Sixty a year are needed of this low console, which carries a cell sorter's controls and forms the deck on which sorted cells land. It stands on a foot plate 374 mm wide that reaches 145 mm forward of an upright plate. Measure from the centreline, the upright plate's front face and the foot's top.

M4 threads in the foot lie at ±175, 110 forward. The front takes a 22 mm stop button at −113 and a start button at +119, both 26 up; a fist may hit the stop with 200 N. Two 19 mm lamps sit on top at ±43, 114 forward. Eleven dividers, 1.5 mm thick and leaning 10.5°, come down through the deck from 8 to 55 forward. At 52 up they stand at +81.1 to −127.4, every 20.85 mm. A wall above the deck ends 54.5 up. Cables come in from behind, by M12 glands in both sides and by two 12 mm grommets in the top. An earth lead is held to the top by an M4 screw at +146, 42 forward, over a serrated washer that bites through the finish; a second M4 earth screw sits in the front at −78, 7 up. The console must come off forwards for wiring.

Coming off forwards past eleven fixed dividers decides the shape: the body is open behind and below, and its deck has slots that run out at the rear edge. A leaning divider takes 1.5/cos 10.5° + 4 × tan 10.5° = 2.3 mm in a 4 mm deck, so the slots are 2.7 mm wide. They are 57 mm long for dividers that end at 55.

I hollow the base from a block of 6061-T6, 368 × 140 × 54 mm, and anodise it black. At sixty a year that needs no casting pattern, and the corners stay closed.

The front is 5 mm thick. A 200 N blow, 24 mm below the deck, bends a 100 mm strip of it at about 12 MPa, and the 4 mm deck behind it, whose middle is 26 mm above the blow, at about 20 MPa. The sides are 15 mm, because they hold the long gland threads and the two vertical M4 screws. The screw heads sit 22 mm down in their bores. With both screws out, the console slides off and its terminals lie open.

The model, in build123d:

```python
"""Button base. Open below and behind: with its two screws out it slides forward off the dividers, and its terminals lie free.

The solid stands on z = 0, the foot's top; y runs rearward, and the upright plate's front face is at y = 430.
The constants that end in _Z, and the heights in EARTH_AT and GLAND_AT, count from the floor, where the foot's top is at UNIT_Z = 812.
"""

import math
from build123d import *

TABLE_Z = 800
WORKTOP_T = 2
WORK_Z = TABLE_Z + WORKTOP_T
BUTTON_HOLE, NOTCH_W, NOTCH_TO = 22.5, 3.4, 14.2  # IEC 60947-5-1, with the notch for the key
PLATE_T = 10
PLATE_Y = 430
UNIT_Z = WORK_Z + PLATE_T
BASE_W, BASE_Y, BASE_H, BASE_R, BASE_EDGE = 368, 290, 54, 22, 3
BASE_FRONT, BASE_SIDE, DECK_T = 5, 15, 4
BASE_SCREWS, BASE_SUNK = [(x, 320) for x in (-175, 175)], 22
DECK_Z = UNIT_Z + BASE_H
STOP_X, START_X, BUTTON_Z, EARTH_AT = -113, 119, 838, (-78, 819)
LAMP_X, LAMP_Y, DECK_EYES, DECK_SCREW = 43, 316, ((98, 368), (-150, 322)), (146, 388)
GLAND_AT = (372, 832)
ROOM = 67
BACK_T = 8
ROOM_FRONT = BACK_T + ROOM
SLOPE, TRACK_Z = 10.5, 986
LANES, LANE_PITCH, LANE_MID = 10, 20.5, -45
DIVIDER_X = [LANE_MID + (LANES / 2 - i) * LANE_PITCH for i in range(LANES + 1)]
FINGER_ROOM = 20  # the dividers end this far short of the front of the cells' room, so that the cells' ends stand free
CLEAR = {3: 3.4, 4: 4.5, 5: 5.5, 6: 6.6, 8: 9}
HEAD_BORE = {3: 6, 4: 7.6, 5: 9.5, 6: 11}
XP = (1, 0, 0)
XN = (-1, 0, 0)
YP = (0, 1, 0)
YN = (0, -1, 0)
ZP = (0, 0, 1)
DOWN_FROM = (Align.CENTER, Align.CENTER, Align.MAX)
COS = math.cos(math.radians(SLOPE))
SIN = math.sin(math.radians(SLOPE))


def spot(origin, z=ZP, x=None):
    """A place whose z axis looks out of a face."""
    return Plane(origin, x_dir=x or (YP if z[0] else XP), z_dir=z).location


def level(z, points, way=ZP):
    return [spot((x, y, z), way) for x, y in points]


def drill(spots, d, depth):
    with Locations(*spots):
        Cylinder(d / 2, depth, align=DOWN_FROM, mode=Mode.SUBTRACT)


def counterbore(spots, m, head, depth):
    drill(spots, CLEAR[m], depth)
    drill(spots, HEAD_BORE[m], head)


def outline(*corners, mode=Mode.ADD):
    """A polygon in the open sketch; a corner's third number is its radius."""
    face = Face(Wire.make_polygon([c[:2] for c in corners]))
    for x, y, r in (c for c in corners if len(c) > 2):
        face = face.fillet_2d(r, [face.vertices().sort_by_distance((x, y, 0))[0]])
    add(face if face.normal_at().Z > 0 else -face, mode=mode)


def window(x, y, r, mode=Mode.SUBTRACT):
    outline((x[0], y[0], r), (x[1], y[0], r), (x[1], y[1], r), (x[0], y[1], r), mode=mode)


def lane_slots(z):
    """Where the dividers cross the height z."""
    return [(x + (TRACK_Z - z) * SIN) / COS for x in DIVIDER_X]


x = BASE_W / 2
with BuildPart() as base:
    with BuildSketch():
        outline((-x, BASE_Y, BASE_R), (x, BASE_Y, BASE_R), (x, PLATE_Y), (-x, PLATE_Y))
    extrude(amount=BASE_H)
    fillet([e for e in base.edges().group_by(Axis.Z)[-1] if e.center().Y < PLATE_Y], BASE_EDGE)
    with BuildSketch():
        window((BASE_SIDE - x, x - BASE_SIDE), (BASE_Y + BASE_FRONT, PLATE_Y + BASE_R), 12, Mode.ADD)
    extrude(amount=BASE_H - DECK_T, mode=Mode.SUBTRACT)
    with BuildSketch(Plane.XY.offset(BASE_H)):
        with Locations(*[(a, PLATE_Y) for a in lane_slots(DECK_Z - DECK_T / 2)]):
            SlotOverall(2 * (ROOM_FRONT - FINGER_ROOM + 2), 2.7, rotation=90)
    extrude(amount=-DECK_T, mode=Mode.SUBTRACT)
    drill(level(BASE_H, [(s * LAMP_X, LAMP_Y) for s in (-1, 1)]), 19.2, DECK_T)
    drill(level(BASE_H, DECK_EYES), 12, DECK_T)
    drill(level(BASE_H, [DECK_SCREW]), 4, DECK_T)  # M4
    drill([spot((a, BASE_Y, BUTTON_Z - UNIT_Z), YN) for a in (STOP_X, START_X)], BUTTON_HOLE, BASE_FRONT)
    with BuildSketch(Plane((START_X, BASE_Y, BUTTON_Z - UNIT_Z), XN, YN)):
        SlotCenterPoint((NOTCH_TO / 2, 0), (NOTCH_TO - NOTCH_W / 2, 0), NOTCH_W)
    extrude(amount=-BASE_FRONT, mode=Mode.SUBTRACT)
    drill([spot((EARTH_AT[0], BASE_Y, EARTH_AT[1] - UNIT_Z), YN)], 4, BASE_FRONT)  # M4
    drill([spot((s * x, GLAND_AT[0], GLAND_AT[1] - UNIT_Z), (s, 0, 0)) for s in (-1, 1)], 12, BASE_SIDE)  # M12 x 1.5
    counterbore(level(BASE_H, BASE_SCREWS), 4, BASE_SUNK, BASE_H)

result = base.part
```
